Set into the pilot face of a servo motor's flange, this piece holds the front bearing's outer ring against a shoulder behind it, with a 46 N preload pushing the ring forward, and closes the opening round a shaft that turns at up to 5,000 rpm. Measured from the pilot face, its recess is 47 mm wide and 4.7 mm deep; the ring, 32 mm outside and 21 mm inside, has its face at 4.5 mm, or 4.62 mm with the narrowest bearing; a circlip sweeps 20.5 mm from 3.5 to 4.5 mm; and the 14 mm shaft widens to 15 mm from 1.7 mm. Three M2.5 threads open in the recess floor on a 41 mm circle, 120° apart, their screw heads 4.5 mm wide and 2.5 mm high must stay below the pilot face, and 30,000 caps are needed a year.

The cap has to press on the ring and on nothing else. It is 4.5 mm thick in a 4.7 mm recess, so it meets the ring with 0.2 mm still open to the floor, and 0.08 mm with the narrowest bearing. No shim is needed.

A hollow 27 mm wide and 3 mm deep clears the circlip and the inner ring, and leaves a land that bears on the outer ring only. The remaining lip is 1.5 mm thick, so it ends before the shaft widens. Its 14.8 mm bore runs 0.4 mm clear of the shaft; that gap is open and does not seal.

Counterbores 3.5 mm deep sink the screw heads 1 mm below the face. The outside is 46.8 mm, an easy fit, because the cap centres nothing. It is turned from 6061-T6 bar, since every face but the screw holes is round.

The model, in FreeCAD:

```python
"""Bearing cap."""

from math import cos, radians, sin

import FreeCAD as App
import Part
from FreeCAD import Vector

M25_CLEAR = 2.9
LEAD_IN = 0.4
CAP_D, CAP_T, CAP_BORE, CAP_WALL = 47, 4.5, 14.8, 1.5
CAP_PCD, CAP_POCKET_D, CAP_POCKET_DEPTH = 41, 4.8, 3.5
RING_LAND_D = 27


def polar(r, angle):
    return r * cos(radians(angle)), r * sin(radians(angle))


CAP_ANGLES = (30, 150, 270)
CAP_SCREWS = [polar(CAP_PCD / 2, a) for a in CAP_ANGLES]


def section(points):
    """Half a section (radius, z), to revolve about z."""
    corners = [Vector(r, 0, z) for r, z in points]
    return Part.Face(Part.makePolygon(corners + corners[:1]))


rim, land, bore = (CAP_D - 0.2) / 2, RING_LAND_D / 2, CAP_BORE / 2
cap = section([(bore, 0), (rim - 0.2, 0), (rim, 0.2), (rim, CAP_T - LEAD_IN), (rim - LEAD_IN, CAP_T), (land, CAP_T), (land, CAP_WALL), (bore, CAP_WALL)]).revolve(Vector(0, 0, 0), Vector(0, 0, 1), 360)
for x, y in CAP_SCREWS:
    cap = cap.cut(Part.makeCylinder(CAP_POCKET_D / 2, CAP_POCKET_DEPTH, Vector(x, y, 0)))
    cap = cap.cut(Part.makeCylinder(M25_CLEAR / 2, CAP_T + 1, Vector(x, y, 0)))

result = cap
Part.show(result)
```
